A modular belt turns round at the tail of a pouch conveyor on four sprockets, which need a common shaft. Measured from the lane's middle, their toothed discs sit at -170, -60, 60 and 170 mm; each hub reaches from 14 mm before its disc's middle to 30 mm after it, with a 25 mm bore and an 8 mm keyway. The inner rings of two flange bearings, also of 25 mm bore, lie between 277 and 311 mm on either side. The teeth of all four sprockets must stay in line with the belt's hinges. If the belt jams, its drive at the other end can pull it with 1,200 N, and the sprockets share the load that this puts on the shaft. The conveyor is wiped down daily, and 240 shafts are made a year.

With every bore at 25 mm, the shaft can be one plain diameter, ground centreless from 304 bar, with no shoulders to turn. It is 634 mm long and stands about 6 mm out of each bearing ring. The ends have 1 mm chamfers to enter the bores.

Four keyseats lie in one line, so the sprockets keep the same tooth position. Each is 40 mm long, 8 mm wide and 4 mm deep, centred in its 44 mm hub at -162, -52, 68 and 178 mm.

The belt turns round the shaft, so if it jams on its return run, both runs pull with 1,200 N and each sprocket loads the shaft with 600 N. Between bearings 582 mm apart, this gives 211 N m in the middle. At a keyseat the section modulus is about 1,250 mm³, so the stress is 169 MPa. Annealed 304 yields at about 205 MPa, so the shaft holds, but only by a factor of 1.2.

CAD program (CadQuery, mm):

```python
"""Tail shaft."""

import cadquery as cq

RIGHT = (1, 0, 0)
UP = (0, 0, 1)
HALF = 275  # from a lane's middle to the outside of its side plates
SIDE_T = 3
SHAFT_D = 25
KEY_W = 8
KEY_SEAT = 4
KEYS = {"Key": 25, "Long key": 40}
SHAFT_OUT = HALF + 42
GEAR_HALF = 46
GEAR_COLLAR = 12
SPACER_L = 45
PLATE = 6
LANE_Y = 425
CHAIN_Y, CHAIN_KEY = 116, 11
BED_MOTOR_Y = LANE_Y - HALF + SPACER_L + GEAR_HALF
CONV_Y = 1125
SPROCKET_Y, SPROCKET_KEY = (-170, -60, 60, 170), 8  # on the drive shaft, which turns the belt with 70 N m, four long keys press the acetal sprockets with 15 MPa
CONV_CHAIN_Y, CHAIN_STUB = HALF + 46, 34  # from the lane's middle, and the shafts' ends beyond it
CONV_MOTOR_Y = CONV_Y - HALF - SPACER_L - PLATE - GEAR_HALF
SPROCKET_KEYS = [y + SPROCKET_KEY for y in SPROCKET_Y]
SHAFTS = {  # ends, the kind of key, and the middles of the keys
    "Drive shaft": (-SHAFT_OUT + 5, CONV_CHAIN_Y + CHAIN_STUB, "Long key", (*SPROCKET_KEYS, CONV_CHAIN_Y + CHAIN_KEY)),
    "Tail shaft": (-SHAFT_OUT, SHAFT_OUT, "Long key", SPROCKET_KEYS),
    "Jack shaft": (CONV_MOTOR_Y - GEAR_HALF - GEAR_COLLAR - CONV_Y, CONV_CHAIN_Y + CHAIN_STUB, "Long key", (CONV_MOTOR_Y - CONV_Y, CONV_CHAIN_Y + CHAIN_KEY)),
    "Roller shaft": (CHAIN_Y - LANE_Y - 6, HALF - SIDE_T - 1, "Key", (CHAIN_Y + CHAIN_KEY - LANE_Y,)),
    "Idler shaft": (-SHAFT_OUT, SHAFT_OUT, "Key", ()),
    "Motor shaft": (-6, BED_MOTOR_Y + GEAR_HALF - CHAIN_Y, "Key", (CHAIN_KEY, BED_MOTOR_Y - CHAIN_Y)),
}

name = "Tail shaft"

start, end, key, middles = SHAFTS[name]
bar = (
    cq.Workplane("XY", origin=(0, 0, start))
    .circle(SHAFT_D / 2)
    .extrude(end - start)
    .edges("%CIRCLE")
    .chamfer(1)
)
seats = (
    cq.Workplane(cq.Plane(origin=(SHAFT_D / 2 - KEY_SEAT, 0, 0), xDir=UP, normal=RIGHT))
    .pushPoints([(z, 0) for z in middles])
    .slot2D(KEYS[key], KEY_W)
    .extrude(2 * KEY_SEAT)
)

result = bar.cut(seats)
```
